The fixed back of a dispensing head carries its vertical guide and belt drive. Datum: midway between two support arms, at their front faces and lower ends; x right, y forward, z up.

- Arms: M5 at x ±50, z 24, 100, 180; 5 mm dowels at z 62, 140.
- Rail: 15 x 226 mm at x 12, mid-height z 103.5, underside y 19.5, M3 every 40.
- Belt: x −26, y 22. Idler axis z 41; its slider's back at y 6, clamped by M4 at z 17, 11 apart, with 6 mm adjustment. Draw block: M3 at z −1, 16 apart.
- NEMA 23 motor from behind, axis z 230, shaft 30 mm, pulley 24 mm.
- Stops: M5 at x 12, z 234 and x 47.5, z −5.
- Sensor: M3 at x 32.5 and 51.5, z 233; its lead passes to the back at x 42, in a grommet for a 5.5 mm hole.
- Spring post: M6 at x 5, z 246.
- Guard: M3 at x ±46, z −24.
- Tubes: x 19 and 29, z 253.
- Covers: x ±56.
- Load: 7 kg slide. 200 yearly.

Rail and belt need different depths: the rail sits 19.5 mm ahead of the arms, the idler slider only 6 mm. I mill both levels into one 6061 plate, 112 x 291 x 21 mm, so that guide and belt stay parallel.

Right of x −8 the plate keeps its full thickness. A shoulder 1.5 mm deep lines up the rail, and there is depth for the rail, stop and spring-post threads. On the left, 15 mm is cut away to leave a 6 mm wall. The motor bolts to the back of it, and its 30 mm shaft reaches almost through the pulley. A full-thickness wall there would stand in the belt's way.

A 26 mm hole passes the 24 mm pulley, so motor and pulley go in together. A 38.2 mm recess centres the motor. Slots let the idler move for tension.

Counterbores put all arm screws on 6 mm of metal, so one screw length serves both sides.

The part in build123d (millimetres):

```python
"""Z base. A land for the rail and the sensor, and a rebate beside it for the belt.

x and z are the brief's, with right as seen from the front. y runs to the rear here, and the arms' front faces lie at y = -48.5.
"""

import math
from typing import NamedTuple
from build123d import *

PITCH = {3: 0.5, 4: 0.7, 5: 0.8, 6: 1.0, 8: 1.25}
TAP_DRILL = {3: 2.5, 4: 3.3, 5: 4.2, 6: 5.0, 8: 6.8}
CLEAR = {3: 3.4, 4: 4.5, 5: 5.5, 6: 6.6, 8: 9}
COUNTERBORE = {3: 6.5, 4: 7.8, 5: 9.5}
DOWEL_D = 5
DOWEL_SLIP = DOWEL_D + 0.02
SIDES = (-1, 1)


def grid(xs, ys):
    return [(x, y) for x in xs for y in ys]


def pair(half, about=0):
    return (about - half, about + half)


def row(count, pitch, about=0):
    return [about + (k - (count - 1) / 2) * pitch for k in range(count)]


class Guide(NamedTuple):
    """A miniature linear guide of the MGN series."""
    rail_w: float
    rail_h: float
    pitch: float
    web: float  # rail left under a screw's head
    height: float
    block_w: float
    block_h: float
    block_l: float
    screws: list
    thread: float


MGN12H = Guide(12, 8, 25, 3.5, 13, 27, 10, 45.4, grid(pair(10), pair(10)), 3.5)
MGN15H = Guide(15, 10, 40, 5.5, 16, 32, 12, 58.8, grid(pair(12.5), pair(12.5)), 4)
RAIL_SEAT = 1.5  # depth of the shoulder that a rail lies against
SCREW_LAND = 5  # plate left under a counterbored head
PULLEY_R = 9.17
BELT_BACK = 1.2
FLANGE_D = 24
SLIDER_Z = -23.5
SLIDER_T = 6
SLIDER_SCREWS = grid((-24,), pair(5.5))
SLIDER_SLOT = 6
TENSION_X = -42
TENSION_SCREWS = grid((TENSION_X,), pair(8))
CHANNEL_Z, CHANNEL_WALL = SLIDER_Z - SLIDER_T, 6
ANCHOR_T = 8
ANCHOR_Y = PULLEY_R + BELT_BACK + ANCHOR_T / 2
ANCHOR_SCREWS = pair(9)
MOTOR_PILOT = 38.1
MOTOR_SCREWS = grid(pair(23.57), pair(23.57))
OVERRUN = 2  # from the home sensor's edge to the buffer
BUFFER_H = 8
END_STOP_SIZE = (16, 12, 25)
END_STOP_SCREW = (11, 0)
SENSOR_SCREWS = grid((0,), pair(9.5))
FLAG_REACH = 20


class Drive(NamedTuple):
    """One axis, laid out in its drive's coordinates."""
    at: Location  # on the piece that carries it
    span: float  # idler to motor
    anchor: float
    travel: tuple  # from buffer to buffer
    guide: Guide
    rails: tuple
    rail_l: float
    carriage: float
    block_gap: float  # carriage's middle to a block's

    @property
    def middle(self):
        return self.carriage + sum(self.travel) / 2

    @property
    def blocks(self):
        return grid(pair(self.block_gap, self.carriage), self.rails)

    @property
    def block_screws(self):
        return [(x + u, y + v) for x, y in self.blocks for u, v in self.guide.screws]

    @property
    def anchor_screws(self):
        return [(self.anchor + x, ANCHOR_Y) for x in ANCHOR_SCREWS]

    @property
    def anchor_dowel(self):
        return [(self.anchor, ANCHOR_Y)]

    @property
    def rail_screws(self):
        return grid([self.middle + x for x in rail_holes(self.guide, self.rail_l)], self.rails)

    @property
    def stops(self):
        """They stand in line with the last rail, and meet the carriage's plate just before its blocks."""
        reach = math.ceil(self.block_gap + self.guide.block_l / 2) + BUFFER_H
        return [Pos(self.carriage + end + side * reach, self.rails[-1], -self.guide.height) * Rot(0, 0, 90 - 90 * side) for end, side in zip(self.travel, SIDES)]


def stop_screws(stops, base, level=0):
    return [base * stop * Pos(*END_STOP_SCREW, level) for stop in stops]


def rail_holes(guide, length):
    return row(int((length - 15) // guide.pitch) + 1, guide.pitch)


def datum(origin, x, z):
    return Location(Plane(origin, x_dir=x, z_dir=z))


RIGHT = (1, 0, 0)
REAR = (0, 1, 0)
FRONT = (0, -1, 0)
UP = (0, 0, 1)
DOWN = (0, 0, -1)
X_PLATE_Y = 11
X_PLATE_T = 12
HEAD_X = -10
X_STROKE, X_IDLER, X_BELT_Z = 400, -241, 66
X_AXIS = Drive(datum((X_IDLER, X_PLATE_Y + X_PLATE_T, X_BELT_Z), RIGHT, FRONT), 486, HEAD_X - X_IDLER, pair(X_STROKE / 2 + OVERRUN, -HEAD_X), MGN12H, (29, -27), 540, HEAD_X - X_IDLER, 43)
HEAD_W = 112
CHEEK_X = 50
CHEEK_FRONT_ZS = (24, 100, 180)
CHEEK_FRONT_DOWELS = (62, 140)
SLIDE_Y = -84
SLIDE_ZS = (-110, 184)
SLIDE_SHOULDER = 86
Z_TRAVEL = (-72, 31)  # 100 of it are worked; the lower buffer stops the needles 3 over the tables
Z_AXIS = Drive(datum((-26, SLIDE_Y, 41), UP, FRONT), 189, 114, Z_TRAVEL, MGN15H, (-38,), 226, 83, 30)
Z_STOPS = [Z_AXIS.at.inverse() * datum((47.5, SLIDE_Y + MGN15H.height, SLIDE_SHOULDER + Z_TRAVEL[0] - BUFFER_H), DOWN, FRONT), Z_AXIS.stops[1]]
Z_BASE_FRONT = SLIDE_Y + MGN15H.height - RAIL_SEAT
Z_BASE_FLOOR = SLIDE_Y - CHANNEL_Z
Z_BASE_BACK, Z_BASE_ZS, Z_LAND_X = Z_BASE_FLOOR + CHANNEL_WALL, (-31, 260), -8
Z_FLAG = datum((42, SLIDE_Y, SLIDE_ZS[1]), UP, FRONT)
Z_SENSOR = datum((Z_FLAG.position.X, Z_BASE_FRONT, SLIDE_ZS[1] + FLAG_REACH + Z_TRAVEL[1] - OVERRUN), UP, FRONT)
TUBE_WAYS = grid((19, 29), (253,))
GUARD_SCREWS = grid(pair(46), (-24,))
SPRING_X = 5
SPRING_ZS = (68, 246)
POST_M = 6
BELOW = (Align.CENTER, Align.CENTER, Align.MAX)
CUT = Mode.SUBTRACT


def on(way, level, spots, base=Location()):
    """Places on the face that looks along way; level is its coordinate, spots are the other two."""
    k = [abs(v) for v in way].index(1)
    return [base * datum((*spot[:k], level, *spot[k:]), REAR if k == 0 else RIGHT, way) for spot in spots]


def block(xs, ys, zs, mode=Mode.ADD):
    with Locations((sum(xs) / 2, sum(ys) / 2, sum(zs) / 2)):
        Box(*(abs(b - a) for a, b in (xs, ys, zs)), mode=mode)


def pad(size, zs, spots=((0, 0),), mode=Mode.ADD, base=Location()):
    """Rounded rectangles (length, width, corner radius) between two heights."""
    with BuildSketch(Plane(base).offset(zs[0])) as sketch:
        with Locations(*spots):
            RectangleRounded(*size)
    extrude(sketch.sketch, zs[1] - zs[0], mode=mode)


def drill(places, d, depth):
    with Locations(*places):
        Cylinder(d / 2, depth, align=BELOW, mode=CUT)


def tap(places, m, depth):
    """Blind threads; the tap drill goes three pitches further."""
    drill(places, TAP_DRILL[m], depth + 3 * PITCH[m])
    drill(places, m, depth)


def counterbore(places, m, through, land=SCREW_LAND):
    drill(places, CLEAR[m], through)
    drill(places, COUNTERBORE[m], through - land)


def slots(places, d, depth, travel=SLIDER_SLOT):
    """Along each place's x."""
    with BuildSketch(*(Plane(place) for place in places)) as sketch:
        SlotCenterToCenter(travel, d)
    extrude(sketch.sketch, -depth, mode=CUT)


def rail_seats(drive, stops, base):
    """Each rail and each end stop lies against one wall of its seat."""
    zs, middles = (-drive.guide.height, 0), [(stop * Pos(4, 0)).position for stop in stops]
    pad((drive.rail_l + 8, drive.guide.rail_w + 1, 3.5), zs, [(drive.middle, y + 0.5) for y in drive.rails], CUT, base)
    pad((2 * END_STOP_SIZE[0], END_STOP_SIZE[1] + 1, 3.5), zs, [(middle.X, middle.Y + 0.5) for middle in middles], CUT, base)


X_MOTOR, Z_MOTOR = (Pos(drive.span, 0, CHANNEL_Z - CHANNEL_WALL) for drive in (X_AXIS, Z_AXIS))
PULLEY_WAY = FLANGE_D + 2

t = Z_BASE_BACK - Z_BASE_FRONT
with BuildPart() as base:
    block(pair(HEAD_W / 2), (Z_BASE_FRONT, Z_BASE_BACK), Z_BASE_ZS)
    block((-HEAD_W, Z_LAND_X), (Z_BASE_FRONT, Z_BASE_FLOOR), Z_BASE_ZS, CUT)
    rail_seats(Z_AXIS, Z_STOPS, Z_AXIS.at)
    tap(on(UP, -MGN15H.height, Z_AXIS.rail_screws, Z_AXIS.at) + on(UP, 0, SENSOR_SCREWS, Z_SENSOR), 3, 8)
    tap(stop_screws(Z_STOPS, Z_AXIS.at), 5, 8)
    tap(on(FRONT, Z_BASE_FRONT, GUARD_SCREWS[1:]), 3, 8)
    tap(on(FRONT, Z_BASE_FRONT, [(SPRING_X, SPRING_ZS[1])]), POST_M, 12)
    slots(on(UP, CHANNEL_Z, SLIDER_SCREWS, Z_AXIS.at), CLEAR[4], CHANNEL_WALL)
    drill(on(UP, CHANNEL_Z, TENSION_SCREWS, Z_AXIS.at) + on(FRONT, Z_BASE_FLOOR, GUARD_SCREWS[:1]), 3, CHANNEL_WALL)
    drill(on(DOWN, 0, MOTOR_SCREWS, Z_AXIS.at * Z_MOTOR), 4, t)
    drill(on(DOWN, 0, [(0, 0)], Z_AXIS.at * Z_MOTOR), PULLEY_WAY, t)
    drill(on(DOWN, 0, [(0, 0)], Z_AXIS.at * Z_MOTOR), MOTOR_PILOT + 0.1, 2)  # NEMA 23 pilot
    counterbore(on(FRONT, Z_BASE_FRONT, grid(pair(CHEEK_X), CHEEK_FRONT_ZS)), 5, t, CHANNEL_WALL)
    drill(on(FRONT, Z_BASE_FRONT, grid(pair(CHEEK_X), CHEEK_FRONT_DOWELS)), DOWEL_SLIP, t)
    drill(on(FRONT, Z_BASE_FRONT, TUBE_WAYS) + [Z_SENSOR], CLEAR[5], t)

result = base.part
```
